Small links for the toggle of a pneumatic tong that grips hot billets. Each tong has four, two to a finger, so we need 1,600 a year.

A link joins a pin in the crosshead to a pin in the finger's tail. With the piston rod fully out, the crosshead pin is 6.5 mm from the tong's centre line; the tail pin is 24 mm from it and 6 mm further forward. The pins are hardened, 5 mm across and 18 mm long. They turn in the crosshead and in the finger, which are both 9.4 mm thick there, and nothing there holds them endways: loose, they would slide until they rub on the frame's cheeks. One link lies on each side. The frame's cheeks are 20 mm apart.

The other finger's links lie at the same levels, with their crosshead pins 13 mm from these. Each link carries up to 0.8 kN in compression. It gets warm, and scale falls through.

The pins' places give the length: √(17.5² + 6²) = 18.5 mm between centres.

A flat link with round ends does the job. I laser only the outline from 4 mm C45, as the beam would leave hard walls that ruin a reamer, and then drill and ream both holes. They are 0.02 mm under the pins' size, so the links are pressed on and hold the pins endways; no clips are needed that scale could jam or heat could loosen.

Pressed flush with the pins' ends, two links of 4 mm leave 18 - 8 = 10 mm between them. The 9.4 mm levers turn there with 0.3 mm on each side, and 1 mm remains to each cheek.

The width is 11 mm, which leaves 2 mm between the two fingers' links at the crosshead and 3 mm of steel round each hole. At 0.8 kN the hole's wall bears 800 / (5 x 4) = 40 MPa, and the section beside it sees 800 / 24 = 33 MPa. Both are low for C45, so the links stay unhardened.

The part in build123d (millimetres):

```python
"""Tong link. The crosshead pin's hole is at the origin, the tail pin's on +x.

HEAD_PIN and TAIL_PIN count forward from the robot's wrist centre, and outward from the tong's centre line.
"""

import math
from typing import NamedTuple
from build123d import *

PRESS = 0.02
PITCH = {3: 0.5, 4: 0.7, 5: 0.8, 6: 1, 8: 1.25, 10: 1.5, 12: 1.75, 16: 2}
TAP_DRILL = {3: 2.5, 4: 3.3, 5: 4.2, 6: 5, 8: 6.8, 10: 8.5, 12: 10.2, 16: 14}
POINT = math.tan(math.radians(20)) / 2  # length of a 140 degree drill point for each mm of diameter


def moved(place, point):
    return (place * Pos(point)).position


class Holes(NamedTuple):
    """Like holes in one face, whose z points out of the metal."""
    face: Location
    points: list
    d: float
    depth: float
    kind: str = "drill"  # "tap", "ream" or "flat" (a flat bottom)
    through: bool = True
    sink: tuple = None  # diameter and depth of a counterbore
    fine: float = None  # the pitch of a fine or pipe thread
    spare: float = 1  # how much deeper the drill goes than the reamer

    def seen_from(self, place):
        return self._replace(face=place.inverse() * self.face)

    @property
    def pitch(self):
        return self.fine or PITCH.get(self.d, 1)

    @property
    def drilled(self):
        """How deep the drill's full diameter goes."""
        return self.depth + (0 if self.through else {"tap": 2 * self.pitch, "ream": self.spare}.get(self.kind, 0))

    @property
    def core(self):
        return round(self.d - self.fine, 1) if self.fine else TAP_DRILL[self.d] if self.kind == "tap" else round(self.d - 0.2, 1) if self.kind == "ream" else self.d

    def threads(self):
        return [{"male": False, "d": self.d, "pitch": self.pitch, "from": list(moved(self.face, (x, y, 0))), "to": list(moved(self.face, (x, y, -self.depth)))} for x, y in self.points]


def chamfered(points):
    """A turned outline of (diameter, z) or (diameter, z, chamfer), with its chamfers written out."""
    out = []
    for before, p, after in zip([points[-1], *points], points, [*points[1:], points[0]]):
        for other in (before, after) if len(p) > 2 else (None,):
            share = p[2] / math.hypot((other[0] - p[0]) / 2, other[1] - p[1]) if other else 0
            out.append((p[0] + (other[0] - p[0]) * share, p[1] + (other[1] - p[1]) * share) if other else p)
    return out


def turned(points):
    """The solid of a turned outline, about z."""
    with BuildPart(mode=Mode.PRIVATE) as part:
        with BuildSketch(Plane.XZ):
            Polygon(*[(d / 2, z) for d, z in chamfered(points)], align=None)
        revolve(axis=Axis.Z)
    return part.part


def drill(*groups):
    """Cuts these holes into the part that is being built."""
    for h in groups:
        shape = [(0, 0), (h.sink[0], 0), (h.sink[0], -h.sink[1]), (h.d, -h.sink[1])] if h.sink else [(0, 0), (h.d + 0.6, 0), (h.d, -0.3)] if h.kind == "ream" else [(0, 0), (h.d, 0)]
        shape += [(h.d, -h.depth)]
        if h.through or h.kind == "flat":
            shape += [(0, -h.depth)]
        else:
            shape += [(h.core, -h.depth), (h.core, -h.drilled)] * (h.core < h.d) + [(0, -h.drilled - POINT * h.core)]
        cutter = turned(shape)
        with Locations(*[h.face * Pos(x, y) for x, y in h.points]):
            add(cutter, mode=Mode.SUBTRACT)


HEAD_PIN = (184, 6.5)
TAIL_PIN = (190, 24)
LINK_PIN = 5
LINK_R = 5.5
LINK_THICK = 4
LINK_LONG = math.dist(HEAD_PIN, TAIL_PIN)
LINK_HOLES = Holes(Pos(0, 0, LINK_THICK), [(0, 0), (LINK_LONG, 0)], LINK_PIN - PRESS, LINK_THICK, "ream")


def link_outline():
    with BuildSketch(mode=Mode.PRIVATE) as flat:
        with Locations((LINK_LONG / 2, 0)):
            SlotCenterToCenter(LINK_LONG, 2 * LINK_R)
    return flat.sketch


with BuildPart() as link:
    extrude(link_outline(), LINK_THICK)
    drill(LINK_HOLES)

result = link.part
```
